Design the ball for the open, sprung joints of a small robot. A year's build takes 16.

Each ball is fixed to the side of a 7 mm carbon tube, with its centre 8.5 mm from the tube's axis. An M2.5 x 16 screw comes through the tube from the far side, a close fit in the tube's hole, and must hold the ball with no nut. The ball mustn't rock or turn on the tube.

It runs in a half-spherical cup of 11 mm, aluminium at one end of the rod and acetal at the other. Behind each cup is a 4 mm grease pocket. Springs press the ball in with 14 N, and a stalled motor adds up to 61 N across. The rod sways by up to 40° to either side. The joints are greased but unsealed, indoors, where humidity changes with the seasons.

The ball must slide on both metal and acetal, hold a thread and stay put on a round tube. Natural nylon does all three, and the load is light: 61 N over half of an 11 mm circle is about 1.3 MPa. Ball and thread are turned in one set-up, so the thread runs through the centre.

The diameter is 10.88. The 0.12 mm of play, about 1%, is there for the nylon to swell in damp air without seizing in the cup.

A flat 5 mm from the centre faces the grease pocket. On the tube's side a 6 mm neck rises to 6.2 mm and has a saddle milled to the tube's 3.5 mm radius. The saddle hugs the tube, so one screw is enough to stop the ball rocking and turning. The M2.5 thread runs right through, 10 mm long, and the screw fills 9 of them, which suits a soft material.

CAD program (CadQuery, mm):

```python
"""Ball. The saddle in its neck, at +z, lies on the rod, which runs along x, and keeps the ball from rocking and turning."""

import cadquery as cq

BALL_D = 11
BALL_FLAT = 5
BALL_NECK_D, SADDLE_DEPTH = 6, 1.2
CUP_PLAY = 0.12
ROD_D = 7

neck = cq.Workplane("XY").circle(BALL_NECK_D / 2).extrude(BALL_FLAT + SADDLE_DEPTH)
rod = (
    cq.Workplane("YZ", origin=(0, 0, BALL_FLAT + ROD_D / 2))
    .circle(ROD_D / 2)
    .extrude(BALL_D, both=True)
)

ball = (
    cq.Workplane("XY")
    .sphere((BALL_D - CUP_PLAY) / 2)
    .intersect(cq.Workplane("XY").box(2 * BALL_D, 2 * BALL_D, 2 * BALL_FLAT))
    .union(neck)
    .cut(rod)
    .faces("<Z")
    .workplane(origin=(0, 0, 0))
    .hole(2.5)
)

result = ball
```
